A mower's caster wheel is split at its middle plane. The other half holds both bearings; this half closes the side away from the axle's support. Datum: wheel axis and middle plane, mm.

- Other half: 96 in diameter, 24 wide, with a rim wall of 2.8 and 16 grooves across the tread, which must run on.
- Its bearing hub, 26.4 in diameter, reaches 11 past the middle plane into this half.
- Its three screw bosses stand on a 27 radius, 120° apart, and take 2.9 screws from this side.
- The end of the fixed axle reaches 17 past the middle plane and must not touch.
- The wheel may carry 125 N, on either half.
- Mud, wet grass, hose water.
- 30,000 a year.

This is a plain cup that keeps grass out of the bearings and carries half the tread. Polypropylene sheds mud and takes knocks, and a two-part mould parted at the middle plane forms it without slides.

The cup is 96 × 24 with 2.8 mm walls, so its inner face lies 21.2 from the middle plane and clears the axle's end by 4 mm. The end is closed, since the axle comes in from the other side.

Inside stands a collar with a 27 mm bore. It overlaps the other half's hub by 3 mm with about 0.3 of play all round, which centres the two rims before the screws go in.

Three tubes reach to the joint, so tightening presses boss on boss. The screw heads sit deep inside them on 2.5 mm floors, out of the grass. The screws fit in three positions, but the 16 grooves run on in only one; in the other two they miss by 7.5°, or 6 mm at the tread. So the fitter lines up the grooves before driving the screws. A shallow ring marks the outer face.

The model, in build123d:

```python
"""Caster cover."""

import math
from build123d import *

SMALL_CLEAR = 3.2
CASTER_R = 48
CASTER_HALF = 24
CASTER_GROOVES = 16
CASTER_SCREW_R = 27


def mitre(before, after, along, wall):
    """How far a corner moves when the faces before and after it move inward by wall."""
    m, n = (along.cross(way).normalized() for way in (before, after))
    return (m + n) * (wall / (1 + m.dot(n)))


def outline(points, grow=0.0):
    """A closed outline in plan through corners x, y or x, y, radius, taken anticlockwise and moved outward by grow."""
    edges, ends, count = [], [], len(points)
    for k, point in enumerate(points):
        p, a, b = (Vector(*points[j % count][:2]) for j in (k, k - 1, k + 1))
        into, out = (p - a).normalized(), (b - p).normalized()
        turn = math.atan2(into.cross(out).Z, into.dot(out))
        p += mitre(into, out, Vector(0, 0, -1), grow)
        radius = max(point[2] + math.copysign(1, turn) * grow, 0.4) if len(point) > 2 else 0
        back = radius * math.tan(abs(turn) / 2)
        ends.append((p - into * back, p + (out - into).normalized() * (radius / math.cos(turn / 2) - radius), p + out * back, radius))
    for (a, m, b, radius), then in zip(ends, ends[1:] + ends[:1]):
        edges += ([Edge.make_three_point_arc(a, m, b)] if radius else []) + [Edge.make_line(b, then[0])]
    return Wire(edges)


def oblong(x0, x1, y0, y1, radius=0):
    return [(x, y, radius) if radius else (x, y) for x, y in ((x1, y0), (x1, y1), (x0, y1), (x0, y0))]


def post(x, y, z0, z1, d, draft=1.0):
    """A round boss or hole of diameter d at z0 that narrows by draft toward z1."""
    at, high = Plane((x, y, z0), x_dir=(1, 0, 0), z_dir=(0, 0, math.copysign(1, z1 - z0))), abs(z1 - z0)
    return Solid.make_cone(d / 2, d / 2 - high * math.tan(math.radians(draft)), high, at) if draft else Solid.make_cylinder(d / 2, high, at)


def boss(x, y, face, root, d):
    """A boss of diameter d at its face, with draft toward its root."""
    return post(x, y, face, root, d, -0.7)


def turned(profile):
    """A solid of revolution about z from corners r, z or r, z, radius."""
    return Solid.revolve(Plane.XZ * Face(outline(profile)), 360, Axis.Z)


def polar(radius, count, start=0):
    return [(radius * math.cos(a), radius * math.sin(a)) for a in (math.radians(start + 360 * k / count) for k in range(count))]


def caster_half(wall=0.0):
    """Half a caster wheel from its middle plane up, or the room in it."""
    r, h = CASTER_R - wall, CASTER_HALF - wall
    with BuildPart() as half:
        add(turned([(0, -wall), (r, -wall), (r - 0.4, h / 2, 60), (r - 2.6, h, 7 - wall), (0, h)]))
        if not wall:
            groove = Solid.make_loft([Pos(0, 0, z) * outline(oblong(r - deep, r + 2, -wide, wide)) for z, deep, wide in ((-1, 0.9, 0.7), (h / 2, 1.3, 0.9), (h, 3.3, 1.1))], ruled=True)
            with PolarLocations(0, CASTER_GROOVES, 180 / CASTER_GROOVES):
                add(groove, mode=Mode.SUBTRACT)
    return half.part


screws = polar(CASTER_SCREW_R, 3, -90)
with BuildPart() as cover:
    add(caster_half())
    add(caster_half(2.8), mode=Mode.SUBTRACT)
    add([*(boss(x, y, 0, CASTER_HALF - 1, 10.6) for x, y in screws), boss(0, 0, 8, CASTER_HALF - 1, 31) - post(0, 0, 8, CASTER_HALF, 27, 0.7)])
    add([*(post(x, y, 2.5, CASTER_HALF + 1, 6.4, -1) for x, y in screws), *(post(x, y, -1, 3, SMALL_CLEAR, 0) for x, y in screws),
         post(0, 0, CASTER_HALF, CASTER_HALF - 0.6, 22, 20) - post(0, 0, CASTER_HALF, CASTER_HALF - 0.6, 19, -20)], mode=Mode.SUBTRACT)

result = cover.part
```
